A robot's driven wheel has a belt pulley on each face, and a hub on each pulley must turn the whole stack with its shaft. The shaft is a hexagon, 12.7 mm across flats. Taking the wheel's middle plane as datum, the pulley's outer face lies at 30.7 mm; it has a 22 mm bore and six M5 clearance holes on a 47.6 mm circle, of which three are used from each side. The shaft bearing's inner ring, 19 mm across, faces the hub at 43.4 mm, and its outer ring must not be touched. Peak torque is 29 N m, shared by the two hubs, in either direction. The pulley's rim is 74 mm across. Eight hubs a year.

Three jobs lie on one axis: centring the pulley, passing torque, and keeping the wheel in place between its bearings. That makes a turned part, in 6061-T6, drilled and then broached.

A spigot of 21.9 mm enters the pulley's bore by 8 mm and centres it. The flange, 58 mm across and 4 mm thick, covers the bolt circle. All six holes are drilled, so the hub fits whichever three are in use. With both hubs working, each screw sees 29 / 0.0238 / 6 = 203 N.

From the flange a nose runs out 8.7 mm to the bearing, which fills the gap of 43.4 − 30.7 − 4 mm exactly and does away with a loose spacer. Its 18 mm diameter touches the inner ring only. The hexagon, 12.75 mm across flats, runs through all 20.7 mm, and its corners leave 1.6 mm of wall in the nose.

The part in CadQuery (millimetres):

```python
"""Wheel hub. z = 0 is the flange's face on the pulley, 30.7 mm from the wheel's middle plane; +z points to the bearing."""

import cadquery as cq

SHEET = 3
HEX = 12.7
HEX_PLAY = 0.05
BEARING_FLANGE = 1.6
SPACER_D = 18  # bears on the inner ring only
CLEAR = {3: 3.4, 4: 4.5, 5: 5.5, 6: 6.6, 8: 8.4}
FRAME_W = 686
OUTER_Y = FRAME_W / 2
WHEEL_W = 25.4
WHEEL_Y = 295
HUB_CIRCLE = 47.6  # 1.875 inch hub pattern
PULLEY_L = 18
PULLEY_BORE = 22
HUB_D, HUB_FLANGE, HUB_PILOT = 58, 4, 8
HUB_NOSE = OUTER_Y - SHEET - BEARING_FLANGE - (WHEEL_Y + WHEEL_W / 2 + PULLEY_L + HUB_FLANGE)

HUB_SECTION = [(0, -HUB_PILOT), (PULLEY_BORE / 2 - 0.55, -HUB_PILOT), (PULLEY_BORE / 2 - 0.05, 0.5 - HUB_PILOT), (PULLEY_BORE / 2 - 0.05, 0), (HUB_D / 2, 0),
               (HUB_D / 2, HUB_FLANGE), (SPACER_D / 2, HUB_FLANGE), (SPACER_D / 2, HUB_FLANGE + HUB_NOSE), (0, HUB_FLANGE + HUB_NOSE)]

hex_bore = (
    cq.Workplane("XY")
    .polygon(6, HEX + HEX_PLAY, circumscribed=True)
    .extrude(200, both=True)
    .rotate((0, 0, 0), (0, 0, 1), 30)
)
bolt_holes = cq.Workplane("XY").polarArray(HUB_CIRCLE / 2, 0, 360, 6).circle(CLEAR[5] / 2).extrude(HUB_FLANGE)

result = (
    cq.Workplane("XZ")
    .polyline(HUB_SECTION)
    .close()
    .revolve(360, (0, 0), (0, 1))
    .cut(hex_bore)
    .cut(bolt_holes)
)
```
